Please design the plain corner leg of a table that carries a phantom with 20 litres of liquid. A phone is measured close by, so the leg itself must not be metal. Datum is the leg's lower end; the upper end is at 1,053 mm.

Rails meet the leg on two adjacent faces, at the same heights on both. Each rail ends in a tongue 10 mm thick and 16 mm long, centred on the face: one 77 mm high centred at 1,005.5 mm, one 22 mm high centred at 140 mm. A castor with a 10 × 40 mm wood-screw stem goes into the lower end, and a threaded insert, 10 mm outside and 18 mm long, into the upper end. The table is rolled about, so the joints must resist racking. We need 200 a year.

Beech is hard enough to hold a screwed castor stem and glues well, so the leg is a routed 50 × 50 mm post.

The joints set the section. Each mortise is 10 mm wide and 17 mm deep, which leaves 1 mm for glue under the tongue. In a 50 mm post the two mortises at one height stay about 4 mm apart at their nearest corners. In a 40 mm post they would run into each other. The mortises have round ends, as the cutter leaves them, and their straight part is as long as the tongue is high.

The stem gets a 7.5 mm pilot hole, 44 mm deep. The insert gets 8.5 mm by 22 mm, and its threads keep 3 mm of wood to the mortises beside it.

The part in FreeCAD (millimetres):

```python
"""Frame leg."""

import FreeCAD as App
import Part
from FreeCAD import Vector

X, Y, Z = Vector(1, 0, 0), Vector(0, 1, 0), Vector(0, 0, 1)
TABLE_H = 1130
TOP_T = 12
LEG = 50
CASTOR_H = 65
SHELF_Z = 237
APRON_H = 95
STRETCHER_H = 40
TENON_L = 16
TENON_T = 10
TENON_SHOULDER = 9


def mortise(z, length):
    """An upright slot in the +X side of the leg; the length is between the centres of its round ends."""
    x, r = LEG / 2 - TENON_L - 1, TENON_T / 2
    low, high = z - length / 2, z + length / 2
    outline = Part.Wire([
        Part.LineSegment(Vector(x, r, low), Vector(x, r, high)).toShape(),
        Part.Arc(Vector(x, r, high), Vector(x, 0, high + r), Vector(x, -r, high)).toShape(),
        Part.LineSegment(Vector(x, -r, high), Vector(x, -r, low)).toShape(),
        Part.Arc(Vector(x, -r, low), Vector(x, 0, low - r), Vector(x, r, low)).toShape(),
    ])
    return Part.Face(outline).extrude(X * (2 * (TENON_L + 1)))


LEG_H = TABLE_H - TOP_T - CASTOR_H
APRON_Z, STRETCHER_Z = TABLE_H - TOP_T - APRON_H / 2, SHELF_Z - TOP_T - STRETCHER_H / 2
MORTISES = [(APRON_Z - CASTOR_H, APRON_H - 2 * TENON_SHOULDER), (STRETCHER_Z - CASTOR_H, STRETCHER_H - 2 * TENON_SHOULDER)]
STEM_L = 40
INSERT_L = 18

part = Part.makeBox(LEG, LEG, LEG_H, Vector(-LEG / 2, -LEG / 2, 0))
for z, length in MORTISES:
    slot = mortise(z, length)
    part = part.cut(slot)
    part = part.cut(slot.rotated(Vector(0, 0, 0), Z, 90))

stem_hole = Part.makeCylinder(7.5 / 2, STEM_L + 4, Vector(0, 0, 0), Z)
top_hole = Part.makeCylinder(8.5 / 2, INSERT_L + 4, Vector(0, 0, LEG_H), -Z)
part = part.cut(stem_hole).cut(top_hole)

result = part
Part.show(result)
```
